Operators watch a centrifuge chamber through this upright guard, which must also resist a 0.4 kg chamber, 124 mm across its lid, that breaks loose at 2,500 rpm. With x to the right, y to the back and z up from the bench, the well below it has a radius of 86 mm about x 103, y 102; a sill ends under the guard at z 188.7, and a flat lid with a half-round front of 96 mm radius starts at z 273. Behind it a panel rises from y 123 at z 177, leaning back 25 degrees. At its right edge two hinge knuckles, at z 216 to 236 and 250 to 270, grip it in slots 5.2 mm wide on a radius of 93.5 mm, beside a fixed bracket that begins at y 114 and z 204. It is wiped with disinfectant; 150 a year.

A clear wall that takes a blow points to polycarbonate. All 0.4 kg at the rim's 16.2 m/s would carry 53 J, so the wall is 5 mm thick, and containment is still to be tested.

The shape is a half cylinder with straight sides, curved one way only. Bent cold to this radius the sheet would keep 2.5 / 93.5 = 2.7% strain and could craze under disinfectant. It is draped hot over a simple form, which costs little for 150 a year. The blank has stock on every edge; all edges are then routed and polished.

Outside, the 96 mm radius follows the lid. The rear edges run parallel to the leaning panel, 1 mm in front of it. At the right the wall is cut away above z 203.3 and behind y 110.8. That leaves 3.2 mm in front of the fixed bracket and a free edge for the knuckles.

The part in build123d (millimetres):

```python
"""Hood wall."""

import math
from build123d import *

WIDTH = 735
DEPTH = 340
DECK = 177
TOP = 470
CREASE = 123
LEAN = 25
SPINDLE = (103, 102)
HOOD = 96
HOOD_WALL = 5
HOOD_GAP = 3.7
LID_Z = (273, 285)
HINGE = (197.5, 120)
HINGE_Z = (204, 283)
HOOD_BEAD = (3, 8)
HOOD_FOOT = DECK + HOOD_GAP + HOOD_BEAD[1]
HINGE_ROOM = 9.2
ADD = Mode.ADD
CUT = Mode.SUBTRACT


def slope(z):
    """The y of the panel's face at a height."""
    return CREASE + (z - DECK) * math.tan(math.radians(LEAN))


def outline(points):
    """A closed sketch through (u, v) corners; a third number rounds the corner."""
    corners = []
    for k, point in enumerate(points):
        before, here, after = (Vector(*p[:2]) for p in (points[k - 1], point, points[(k + 1) % len(points)]))
        radius = point[2] if len(point) > 2 else 0
        if radius:
            a, b = (before - here).normalized(), (after - here).normalized()
            half = math.acos(a.dot(b)) / 2
            corners.append((here + a * (radius / math.tan(half)), here + (a + b).normalized() * (radius / math.sin(half) - radius), here + b * (radius / math.tan(half))))
        else:
            corners.append((here, None, here))
    edges = []
    for (start, crown, end), following in zip(corners, corners[1:] + corners[:1]):
        if crown is not None:
            edges.append(Edge.make_three_point_arc(start, crown, end))
        if (following[0] - end).length > 1e-6:
            edges.append(Edge.make_line(end, following[0]))
    return Face(Wire(edges))


def oblong(u0, u1, v0, v1, radius=0):
    return outline([(u0, v0, radius), (u1, v0, radius), (u1, v1, radius), (u0, v1, radius)])


def arch(radius, back, centre=SPINDLE):
    """A half round toward the operator, with straight sides up to y = back."""
    x, y = centre
    return Face(Wire([Edge.make_three_point_arc((x - radius, y), (x, y - radius), (x + radius, y)), Edge.make_line((x + radius, y), (x + radius, back)),
                      Edge.make_line((x + radius, back), (x - radius, back)), Edge.make_line((x - radius, back), (x - radius, y))]))


def prism(sketches, start, end, along="z", mode=ADD):
    """Extrudes along an axis or off a plane. A sketch's u, v are x, y along z; x, z along y; y, z along x."""
    low, high = sorted((start, end))
    if isinstance(along, Plane):
        plane = along.offset(low)
    else:
        plane = {"x": Plane.YZ.offset(low), "y": Plane.XZ.offset(-high), "z": Plane.XY.offset(low)}[along]
    faces = [plane * sketch for sketch in (sketches if isinstance(sketches, list) else [sketches])]
    extrude(faces, high - low, dir=plane.z_dir, mode=mode)


stock = 0

edge = 1 - stock / math.cos(math.radians(LEAN))
with BuildPart() as part:
    prism(arch(HOOD, DEPTH), HOOD_FOOT - stock, LID_Z[0] + stock)
    prism(arch(HOOD - HOOD_WALL, DEPTH + 1), DECK, TOP, mode=CUT)
    prism(outline([(CREASE - edge, DECK), (DEPTH + 1, DECK), (DEPTH + 1, TOP), (slope(TOP) - edge, TOP)]), 0, WIDTH, "x", CUT)
    prism(oblong(HINGE[1] - HINGE_ROOM + stock, DEPTH, HINGE_Z[0] - 0.7 + stock, TOP + 9, 3.2), SPINDLE[0], WIDTH, "x", CUT)  # the hinge's bracket is the wall here

result = part.part
```
